- Outer side plate of the front coil in a bench field rig. It closes the winding in and stands on the bench.
- Datum: the coil's axis, 123 mm above the bench; x right, y up.
- Winding: a ring from radius 93.3 to 115.
- It lies on 6 mm pins, tapped M2.5, on radius 90 at every 22.5° from the x axis, except at 135°. Two more stand at (0, 118.3) and (-118.3, 0).
- Tie rods take M3 screws at (118.3, 0), (±113, -116) and (-63.6, 63.6).
- A 50 x 20 ultrasound probe enters through the middle; the user wants to see in.
- The two coils of the middle pair, which stand square to this one, also pass through the opening. At this plate their corners reach radius 83.1.
- Worst load: the whole frame, 50 N, lifted by the top of this plate.
- Nothing magnetic. The winding may reach 60 °C.
- Ten a year, without dedicated tooling.

Everything this plate touches is a flat face or a screw, so it is one outline cut by laser from 3 mm clear acrylic, then annealed against crazing round the holes.

The ring's outside is radius 123, which reaches the bench level and leaves 3 mm of plate beyond the outermost holes. The opening is radius 85: as wide as the pins allow, with 3.5 mm left inside their holes, and 1.9 mm clear of the middle coils. That makes a ring 38 mm wide. Lifted at the top, it bends with about 0.32 x 50 N x 104 mm = 1,650 N mm, or 3 MPa at the holes, which acrylic bears easily.

Below, the ring sweeps through hollows of radius 18 into feet 246 mm wide, which carry the two low ties and stand on one straight edge. Holes are 3.0 for M2.5 and 3.4 for M3.

The part in CadQuery (millimetres):

```python
"""Front upright."""

from math import cos, radians, sin
import cadquery as cq

CENTRE_Z = 123
SHEET = 3
PLAY = 0.3                      # between cut plates, and between a winding and its former
SCREW_HOLE, SMALL_HOLE = 3.4, 3
PIN_D = 6
OUTER_R = 115
OUTER_PINS, OUTER_PIN_R = 16, 90
UPRIGHT_BORE_R = 85
OUTER_KEEPER_R = OUTER_R + PLAY + PIN_D / 2
FOOT_X, FOOT_TIE, TOE_R = 123, (113, -116), 1
NECK_ANGLE, NECK_R, NECK_SWEEP = 37, 18, 112


def circle_of(radius, count):
    return [polar(radius, k * 360 / count) for k in range(count)]


def corners(x, y):
    return [(x, y), (-x, y), (-x, -y), (x, -y)]


def polar(radius, angle):
    return (radius * cos(radians(angle)), radius * sin(radians(angle)))


OUTER_PIN_PLACES = circle_of(OUTER_PIN_R, OUTER_PINS) + [(0, OUTER_KEEPER_R)]
FRONT_TOP_TIE = OUTER_PIN_PLACES[OUTER_PINS // 4 + OUTER_PINS // 8]
FRONT_PIN_PLACES = [p for p in OUTER_PIN_PLACES if p != FRONT_TOP_TIE] + [(-OUTER_KEEPER_R, 0)]
FRONT_TIES = [(OUTER_KEEPER_R, 0), *corners(*FOOT_TIE)[:2], FRONT_TOP_TIE]


def upright_blank(pins, ties):
    """The ring on its flared feet, with the screw holes; the origin is on the coil's axis."""
    neck = polar(CENTRE_Z, -NECK_ANGLE)
    hollow_x, hollow_y = polar(CENTRE_Z + NECK_R, -NECK_ANGLE)

    def on_hollow(sweep):
        x, y = polar(NECK_R, 180 - NECK_ANGLE + sweep)
        return (hollow_x + x, hollow_y + y)

    return (
        cq.Workplane("XY")
        .moveTo(0, CENTRE_Z)
        .threePointArc(polar(CENTRE_Z, (90 - NECK_ANGLE) / 2), neck)
        .threePointArc(on_hollow(NECK_SWEEP / 2), on_hollow(NECK_SWEEP))
        .tangentArcPoint((FOOT_X, -CENTRE_Z), relative=False)
        .lineTo(0, -CENTRE_Z)
        .close()
        .extrude(SHEET)
        .mirror("YZ", union=True)
        .edges("|Z").edges("<X or >X").fillet(TOE_R)
        .faces(">Z").workplane(origin=(0, 0, 0))
        .pushPoints(pins).hole(SMALL_HOLE)
        .pushPoints(ties).hole(SCREW_HOLE)
    )


upright = (
    upright_blank(FRONT_PIN_PLACES, FRONT_TIES)
    .pushPoints([(0, 0)])
    .hole(2 * UPRIGHT_BORE_R)
)

result = upright
```
